Two vertical posts stand on a mower's deck and guide it through 260 mm of lift; 600 a year, outdoors among wet clippings. Measured up from the deck's top face, where the post stands, an M10 countersunk bolt comes up 15 mm into it, and the guide on the frame holds two linear ball bearings for a 25 mm h6 shaft, between 5 and 97 mm with the deck fully up and between 265 and 357 mm with it fully down. The post takes up to 81 N·m at its foot and 97 at the guide, and may reach 525 mm.

Ball bearings need a hard, round surface, so I buy linear shafting, ground to 25 mm h6, induction hardened and chromed. Making such a surface in-house for 600 posts a year wouldn't pay. Only the ends are worked: both are faced and chamfered, and the soft core of the foot is tapped.

Bending at the guide gives 97,000 / 1,534 = 63 MPa, which is low for this steel. The joint at the foot is more critical: with less than 81 / 0.012 = 6,750 N in the bolt, the post would tip on the edge of its foot. An M10 bolt can be tightened to well over twice that. The thread is 20 mm deep for the bolt's 15, and the core hole 26.

The post is 455 mm long. With the deck fully down, 98 mm still stands above the guide.

The part in build123d (millimetres):

```python
"""Post."""

from math import radians, sin, tan
from build123d import *

EDGE = 0.5  # lead-in on turned edges
CUT_HEIGHT = 63
DECK_H = 38
DECK_Z = CUT_HEIGHT + DECK_H
POST_D = 25
POST_TOP = 556
POST_THREAD = 20
POST_CORE = 8.5


def rounded(corners, closed=True):
    """Edges through corners (x, y) or (x, y, radius)."""
    points, spans = [Vector(*c[:2]) for c in corners], []
    for k, (p, c) in enumerate(zip(points, corners)):
        if len(c) < 3 or not c[2]:
            spans.append([p])
            continue
        u, v = (points[k - 1] - p).normalized(), (points[(k + 1) % len(points)] - p).normalized()
        half = radians(u.get_angle(v)) / 2
        spans.append([p + u * c[2] / tan(half), p + (u + v).normalized() * c[2] * (1 / sin(half) - 1), p + v * c[2] / tan(half)])
    edges = []
    for k, span in enumerate(spans):
        if (k or closed) and (span[0] - spans[k - 1][-1]).length > 1e-6:
            edges.append(Edge.make_line(spans[k - 1][-1], span[0]))
        if len(span) == 3:
            edges.append(Edge.make_three_point_arc(*span))
    return edges


def outline(*corners):
    area = sum(a[0] * b[1] - a[1] * b[0] for a, b in zip(corners, corners[1:] + corners[:1]))
    return Face(Wire(rounded(corners if area > 0 else corners[::-1])))


def turned(*profile):
    """A solid of revolution about z from corners (radius, z)."""
    return Solid.revolve(Plane.XZ * outline(*profile), 360, Axis.Z)


def at(point, z=(0, 0, 1), x=None):
    """The place with its origin at point and its z axis along z."""
    return Plane(point, x_dir=x or ((0, 1, 0) if abs(z[0]) > 0.9 else (1, 0, 0)), z_dir=z).location


POST_L = POST_TOP - DECK_Z

r = POST_D / 2
with BuildPart() as post:
    add(turned((0, 0), (r - EDGE, 0), (r, EDGE), (r, POST_L - 1), (r - 1, POST_L), (0, POST_L)))
    with Locations(at((0, 0, 0), (0, 0, -1))):
        Hole(10 / 2, POST_THREAD)
        Hole(POST_CORE / 2, POST_THREAD + 6)

result = post.part
```
